On a rope winch, a shaft with an M6 thread in each end carries a reducer's hub at one end and a drum at the other. This part keeps each of them from sliding off, with an endwise push below 100 N. Both have an 18 mm bore, widened to 19 mm at the drum's mouth; the hub is 30 mm across and the drum 72 mm. The shaft stops 1 mm inside the outer face of each. In the drum's face, 20 mm from the axis, lies the end of a 6 mm pressed pin that anchors the rope, and it must not be able to work out. The same part should serve both ends, 80 a year.

A flat disc does the whole job. It has to bridge a 19 mm mouth and reach the pin, whose centre lies 20 mm out. A diameter of 40 mm covers the inner half of the pin's end, which is enough to trap it, and also covers the 30 mm hub at the other end.

Standard M6 washers are too small for this, so the disc is laser-cut from 3 mm S355 sheet. The 6.6 mm hole clears the M6 screw. What bends the disc is the screw's clamping over the open mouth, far more than the 100 N endwise. At the usual 10 N·m for M6, the screw pulls with 10 / (0.2 × 0.006) = 8,300 N, and 3 mm would yield round the hole. So the screw is tightened to only 2.5 N·m, with thread lock: it then pulls with 2,100 N, still some 20 times the push, and the disc stays flat, with about 250 MPa at the hole's edge against the 355 MPa at which S355 yields.

The parts are tumbled to remove the cut burr, which would otherwise hold the disc off the drum's face, and then zinc plated. Both faces are alike, so it cannot be fitted the wrong way round.

The part in CadQuery (millimetres):

```python
"""End washer."""

import cadquery as cq

CLEAR = {3: 3.4, 4: 4.5, 5: 5.5, 6: 6.6, 8: 9, 10: 10.5, 12: 13}
washer_t = 3

washer_d = 40

result = (
    cq.Workplane("XY")
    .circle(washer_d / 2)
    .circle(CLEAR[6] / 2)
    .extrude(washer_t)
)
```
